- Forms the idle pivot of a robot's nodding head, opposite the servo that drives it.
- Datum: outer face of the head carrier's leg, 3 mm aluminium sheet, which turns with the pin. The leg can be drilled and tapped.
- Bearing: flanged ball bearing, 6 mm bore, 5 mm wide, in the fixed yoke. Its near face lies 5.5 mm inward from the datum.
- Both sheets are folded, so this gap scatters by some tenths; no thrust may reach the servo.
- Fitted last, from outside.
- Load: 75 N across the pin when a hand presses on the head; 15° of swing each way.
- 150 a year.

A pin fitted from outside wants a flange to hold it, so it is turned in one piece from free-cutting steel and zinc-plated. The flange is 26 mm across and 3 mm thick, with two 3.4 mm holes, 18 mm apart, for M3 screws into the leg.

The journal is 5.99 mm, a sliding fit in the bearing, and runs 1 mm past it. The 8 mm shoulder ends 0.6 mm short of the bearing's face. That gap takes up the scatter of the folds, so the pin never pushes the head against the servo.

The load acts at the bearing's middle, 8 mm from the flange and 3.1 mm from the shoulder's end: 75 × 8 / 50 = 12 MPa in the 8 mm shoulder, and 75 × 3.1 / 21 = 11 MPa in the 6 mm journal. The bearing's bore sets that diameter, not strength. A 0.6 mm chamfer leads the tip in.

The model, in CadQuery:

```python
"""Tilt pin. Its flange stands on z = 0, outside the carrier."""

import cadquery as cq

CLEAR = {2: 2.4, 2.5: 2.9, 3: 3.4, 4: 4.5, 5: 5.5, 6: 6.6, 8: 9}  # ISO 273 clearance holes


def grid(xs, ys):
    return [(x, y) for x in xs for y in ys]


HORN_H = 6.5
YOKE_X = 31
CARRIER_X = YOKE_X + HORN_H
TILT_BEARING = (6, 13, 5)
TILT_FLOAT = 0.6
PIN_FLANGE = (26, 3)
PIN_HOLES = grid((0,), (-9, 9))


def turned(*profile):
    """Revolves (r, z) points about z."""
    return cq.Workplane("XZ").polyline(profile).close().revolve(360, (0, 0, 0), (0, 1, 0))


def tilt_pin_profile():
    """From the tip to the flange. The shoulder stands off the bearing, so that the bends' scatter puts no thrust on the servo."""
    (flange_d, flange_t), ring_face, r = PIN_FLANGE, YOKE_X + 1 - CARRIER_X, TILT_BEARING[0] / 2 - 0.005
    shoulder, tip = ring_face + TILT_FLOAT, ring_face - TILT_BEARING[2] - 1
    return [(r - 0.6, tip), (r, tip + 0.6), (r, shoulder), (4, shoulder), (4, 0), (flange_d / 2, 0), (flange_d / 2, flange_t)]


profile = tilt_pin_profile()
result = (
    turned((0, profile[0][1]), *profile, (0, PIN_FLANGE[1]))
    .faces(">Z")
    .workplane(origin=(0, 0, 0))
    .pushPoints(PIN_HOLES)
    .hole(CLEAR[3])
)
```
